Design the lid that seals a 1.5 mL sample tube and opens under one thumb. The datum is the rim's centre.

The rim is flat and 13 mm across. The mouth narrows from 10.25 mm to 9.08 mm at 1.1 deep, then to a ring of 8.76 mm at 3.4. Below the ring's underside, 40 degrees off axis, the bore is 8.94 mm. In front, the rim's nose ends 7.2 mm out, with a ledge 3.2 mm wide and 0.75 down that rises inward at 15 degrees. Behind, two strap ends, 1.8 x 0.35 mm and 2 mm apart, wait 8.5 mm out and 1.2 down.

Stay within 11 mm of the axis and 5.8 mm above the rim. Inside pressure lifts the lid with 9.4 N at 95 °C. Opening should take 10 to 30 N, closing under 50 N. Needles must pierce it. Volume: 50 million yearly.

With 9.4 N pushing up on hot plastic, the ring in the bore has to do the holding. I hang a hollow plug 4 mm deep, with a 9.08 mm bead that seals by 0.14 mm of squeeze and bears on the ring at its own 40 degrees. The skirt thins from 0.6 to about 0.4 mm, so it can bend inward, in use and as it leaves the mould.

Polypropylene, injection moulded together with the tube, lets the straps run straight into the lid. They curl on a 1.425 mm mean radius, which stretches their skin by 12%.

The plate is 0.9 mm, thinned to 0.69 mm for the needle and thickened to 1.4 mm near the tab, which ends 10 mm out for leverage. Under it a hook 2.5 mm wide reaches 0.25 mm beneath the ledge. A window above lets steel form its barb, and a pocket around it frees the arm to flex.

The model, in CadQuery:

```python
"""Lid."""

import cadquery as cq
from math import asin, atan, cos, degrees, radians, sin, tan

DRAFT, SHUT_DRAFT = 1, 3  # on plain walls, and where steel shuts on steel
PARTING = 0.35  # the tool parts at the straps' roots, so far under the rim and above the lid's underside
RIM_Z = 39.2
FLANGE_D, FLANGE_T = 13, 1.2  # the tube's rim: diameter and thickness
CONE_Z = 18.6
INSIDE = (9, 0.5, 8.5)  # the tube's bore: diameter at the rim, draft and cone angle
RIDGE_FOOT = 3.55
SEAT_ANGLE = 40  # underside of the ring in the tube's bore and back of the bead, which bear on each other
CATCH_X = 7.2
CATCH_T = 0.75
LID_H, LID_EDGE = 1.8, 0.4
PLATE_T, EDGE_T = 0.9, 0.8  # plate, and the wall round its edge
INNER_R = 0.25  # roots and inside corners
NOSE_X, NOSE_R, REAR_TAPER, SHOULDER, LUG_W = 6, 4, 22, (-5.4, 4.7), 6
DROOP_X, DROOP = 5, 1  # the tab's top curves down from here, by so much
POCKET_L, HOOK_SLOT = 1.9, 0.5  # pocket round the hook
GUARD_X, WINDOW_X = 7.5, 6.2  # start of the thumb guard, and of the window over the hook
LINE_X, LINE_Y, LINE_L, LINE_W = 6.1, 1.9, 2.2, 0.35  # grooves beside the window
LINE_Z, LINE_TILT = 1.65, 5  # their floor
FIELDS, FIELD_STEP = (9.6, 7.6, 5.4), 0.07  # two round fields and the piercing spot, each a step deeper
PLUG_DEPTH, BEAD_DEPTH = 4, 3.5
PLUG_LIP_T, PLUG_TAPER = 0.4, 1.5  # the skirt tapers from its root to a springy sealing lip
BEAD_PRESS = 0.14  # tight in the bore, on the diameter
BEAD_H, BEAD_LAND, BEAD_LEAD = 0.2, 0.1, 30
HOOK_W, HOOK_T, HOOK_TIP, HOOK_LAND = 2.8, 0.4, 0.3, 0.1
HOOK_BITE, HOOK_PLAY, HOOK_LIFT = 0.25, 0.1, 0.05  # reach under the ledge; play before and below it
HOOK_UNDERCUT = 15  # barb and ledge slope so that a lifting lid draws the hook in; bending the tab up frees it
HINGE_W, STRAP_W, STRAP_T = 5.6, 1.8, 0.35
LOOP_X, LOOP_D = -7.7, 3.2
FOLD_ANGLE = 55  # guided by its plug, the lid turns about a place so far down the loop
ROOT_X = -FLANGE_D / 2
EYE_R = LOOP_D / 2 - STRAP_T
TAB_X = NOSE_X + NOSE_R
CEILING = LID_H - PLATE_T
HOOK_X, LIP_X, LIP_Z = CATCH_X + HOOK_PLAY, CATCH_X - HOOK_BITE, -CATCH_T - HOOK_LIFT


def slope(angle):
    return tan(radians(angle))


def polar(r, angle, x=0):
    """Point on a circle about (x, 0)."""
    return (x + r * cos(radians(angle)), r * sin(radians(angle)))


def radius(face, z):
    """Radius of the tube's bore at height z, counted here from the tube's tip and not from the rim."""
    d, draft, cone = face
    return d / 2 - (RIM_Z - max(z, CONE_Z)) * slope(draft) - max(CONE_Z - z, 0) * slope(cone)


SEAT_R = radius(INSIDE, RIM_Z - RIDGE_FOOT)
BEAD_R = SEAT_R + BEAD_PRESS / 2
NECK_R = BEAD_R - BEAD_H
PLUG_MOUTH_R = NECK_R - PLUG_LIP_T
BARB_Z = LIP_Z - (HOOK_X - LIP_X) * slope(HOOK_UNDERCUT)


def shield():
    """Outline of the lid: round over the mouth, tapering to the thumb tab, with two rear shoulders."""
    r = FLANGE_D / 2
    taper = degrees(asin((r - NOSE_R) / NOSE_X))
    return (
        cq.Workplane("XY")
        .moveTo(ROOT_X, -LUG_W / 2)
        .lineTo(SHOULDER[0], -SHOULDER[1])
        .lineTo(*polar(r, -90 - REAR_TAPER))
        .threePointArc(polar(r, -90), polar(r, taper - 90))
        .lineTo(*polar(NOSE_R, taper - 90, NOSE_X))
        .threePointArc((TAB_X, 0), polar(NOSE_R, 90 - taper, NOSE_X))
        .lineTo(*polar(r, 90 - taper))
        .threePointArc(polar(r, 90), polar(r, 90 + REAR_TAPER))
        .lineTo(*SHOULDER)
        .lineTo(ROOT_X, LUG_W / 2)
        .close()
    )


def drafted(outline, parting, up, down=0):
    """An outline at its parting, drawn so far up and down with draft."""
    solid = cq.Workplane("XY", origin=(0, 0, parting)).placeSketch(outline).extrude(up, taper=DRAFT)
    if down:
        below = cq.Plane(origin=(0, 0, parting), xDir=(1, 0, 0), normal=(0, 0, -1))
        solid = solid.union(cq.Workplane(below).placeSketch(outline).extrude(down, taper=DRAFT))
    return solid


def crown(blank, top, droop_x, edge_r):
    """A blank cut off at a top that droops toward the tab and has a rounded edge."""
    return (
        cq.Workplane("XZ")
        .moveTo(TAB_X, -FLANGE_T)
        .lineTo(ROOT_X, -FLANGE_T)
        .lineTo(ROOT_X, top)
        .lineTo(droop_x, top)
        .tangentArcPoint((TAB_X, top - DROOP), relative=False)
        .close()
        .extrude(FLANGE_D, both=True)
        .intersect(blank)
        .faces()
        .filter(lambda face: face.normalAt().z > 0.5)
        .edges()
        .filter(lambda edge: abs(edge.Center().x - droop_x) > 0.001)  # not where the droop starts
        .fillet(edge_r)
    )


def straps():
    """Both folded hinge straps, with the rim at z = 0; their ends, which don't bend, flare into the lid."""
    half = atan((LID_H - LOOP_D / 2) / (ROOT_X - LOOP_X))
    flare_r = (ROOT_X - LOOP_X) / sin(2 * half)
    root, end = degrees(asin(PARTING / EYE_R)), 180 + FOLD_ANGLE
    strap = (
        cq.Workplane("XZ", origin=(0, HINGE_W / 2, 0))
        .moveTo(LOOP_X, LOOP_D / 2)
        .threePointArc((LOOP_X + flare_r * sin(half), LOOP_D / 2 + flare_r * (1 - cos(half))), (ROOT_X, LID_H))
        .lineTo(ROOT_X + STRAP_T, LID_H)
        .lineTo(ROOT_X + STRAP_T, PARTING)
        .lineTo(*polar(EYE_R, root, LOOP_X))
        .threePointArc(polar(EYE_R, (root + end) / 2, LOOP_X), polar(EYE_R, end, LOOP_X))
        .lineTo(*polar(LOOP_D / 2, end, LOOP_X))
        .threePointArc(polar(LOOP_D / 2, (90 + end) / 2, LOOP_X), (LOOP_X, LOOP_D / 2))
        .close()
        .extrude(STRAP_W)
    )
    return strap.union(strap.translate((0, STRAP_W - HINGE_W, 0)))


def hook_wide(*points):
    """A profile in X and Z, as wide as the hook; its sides close in downward."""
    top_y = HOOK_W / 2
    foot_y = top_y - (LID_H + FLANGE_T) * slope(SHUT_DRAFT)
    sides = (
        cq.Workplane("YZ", origin=(NOSE_X, 0, 0))
        .polyline([(-foot_y, -FLANGE_T), (foot_y, -FLANGE_T), (top_y, LID_H), (-top_y, LID_H)])
        .close()
        .extrude(NOSE_R, both=True)
    )
    return cq.Workplane("XZ").polyline(points).close().extrude(HOOK_W, both=True).intersect(sides)


def window():
    """Room for the steel finger that reaches through the lid and forms the hook's catch."""
    lean = (LID_H - BARB_Z) * slope(SHUT_DRAFT)
    heel = (WINDOW_X + lean, BARB_Z + (HOOK_X - WINDOW_X - lean) * slope(HOOK_UNDERCUT))
    return hook_wide((WINDOW_X, LID_H), heel, (HOOK_X, BARB_Z), (HOOK_X + lean, LID_H))


def plug_hollow():
    """Room inside the plug, up to the lid's plate."""
    root_r = PLUG_MOUTH_R - (CEILING + PLUG_DEPTH) * slope(PLUG_TAPER)
    profile = (
        cq.Sketch()
        .polygon([(0, -PLUG_DEPTH), (PLUG_MOUTH_R, -PLUG_DEPTH), (root_r, CEILING), (0, CEILING), (0, -PLUG_DEPTH)])
        .vertices(">Y and (not <X)")
        .fillet(2 * INNER_R)
    )
    return cq.Workplane("XZ").placeSketch(profile).revolve(360, (0, 0, 0), (0, 1, 0))


def lid_body():
    blank = drafted(cq.Sketch().face(shield().val()), PARTING, LID_H, PARTING + FLANGE_T)
    coring = cq.Sketch().face(shield().offset2D(-EDGE_T).val())
    pocket = (  # frees the hook at its back and sides
        cq.Sketch()
        .push([(HOOK_X + HOOK_T, 0)])
        .rect(POCKET_L, HOOK_W + 2 * HOOK_SLOT)
        .reset()
        .vertices()
        .fillet(HOOK_SLOT)
    )

    # Top and edge wall, with square-edged shoulders
    lid = crown(blank, LID_H, DROOP_X, LID_EDGE).edges("<Z").fillet(LID_EDGE)
    rear = cq.Workplane("XY", origin=(SHOULDER[0] - FLANGE_D, 0, LID_H - FLANGE_D)).box(
        FLANGE_D, 2 * FLANGE_D, FLANGE_D, centered=(False, True, False)
    )
    lid = lid.union(blank.intersect(rear))

    # Cored from below; the plate thickens toward the tab, to bear the thumb
    for outline, droop_x in ((coring, ROOT_X + EDGE_T / 2), (pocket, CATCH_X)):
        lid = lid.cut(crown(drafted(outline, -FLANGE_T, FLANGE_T + LID_H), CEILING, droop_x, INNER_R))

    # The edge wall lands on the flange; in front of it, it runs on down as a thumb guard
    underside = cq.Sketch().trapezoid(2 * GUARD_X, FLANGE_T, 90 - SHUT_DRAFT).vertices(">Y").fillet(LID_EDGE)
    lid = lid.cut(
        cq.Workplane("XZ", origin=(0, 0, -FLANGE_T / 2)).placeSketch(underside).extrude(FLANGE_D, both=True)
    )

    # Plug with its sealing bead
    neck_z = BEAD_H / slope(SEAT_ANGLE) - BEAD_DEPTH
    plug = (
        cq.Workplane("XZ")
        .polyline([
            (0, CEILING + INNER_R),
            (0, -PLUG_DEPTH),
            (BEAD_R - (PLUG_DEPTH - BEAD_DEPTH - BEAD_LAND) * slope(BEAD_LEAD), -PLUG_DEPTH),
            (BEAD_R, -BEAD_DEPTH - BEAD_LAND),
            (BEAD_R, -BEAD_DEPTH),
            (NECK_R, neck_z),
            (NECK_R + (CEILING + INNER_R - neck_z) * slope(DRAFT), CEILING + INNER_R),
        ])
        .close()
        .revolve(360, (0, 0, 0), (0, 1, 0))
    )
    plug_root = cq.selectors.BoxSelector((-PLUG_MOUTH_R, -PLUG_MOUTH_R, 0), (PLUG_MOUTH_R, PLUG_MOUTH_R, CEILING))
    lid = lid.union(plug).edges(plug_root).fillet(INNER_R).cut(plug_hollow())

    # Hook: a tapered arm with a round root, an undercut barb and a ramp
    back_x = HOOK_X + (CEILING - BARB_Z) * slope(SHUT_DRAFT) + HOOK_T
    hook = hook_wide(
        (back_x, CEILING),
        (LIP_X, CEILING),
        (LIP_X, LIP_Z - HOOK_LAND),
        (HOOK_X, -FLANGE_T),
        (HOOK_X + HOOK_TIP, -FLANGE_T),
    )
    lid = (
        lid.union(hook)
        .edges("|Y")
        .edges(cq.selectors.NearestToPointSelector((back_x, 0, CEILING)))
        .fillet(INNER_R)
        .cut(window())
    )

    # Round fields and piercing spot, with sloped steps
    for steps, d in enumerate(FIELDS, 1):
        floor = cq.Vector(0, 0, LID_H - steps * FIELD_STEP)
        lid = lid.cut(cq.Workplane(obj=cq.Solid.makeCone(d / 2 - FIELD_STEP, d / 2, FIELD_STEP, floor)))

    # Two fine grooves, which follow the tab's slope
    tilted = cq.Plane(
        origin=(LINE_X, 0, LINE_Z), xDir=(1, 0, -slope(LINE_TILT)), normal=(slope(LINE_TILT), 0, 1)
    )
    grooves = (
        cq.Workplane(tilted)
        .pushPoints([(0, LINE_Y), (0, -LINE_Y)])
        .slot2D(LINE_L, LINE_W)
        .extrude(PLATE_T)
    )
    return lid.cut(grooves)


result = lid_body().union(straps())
```
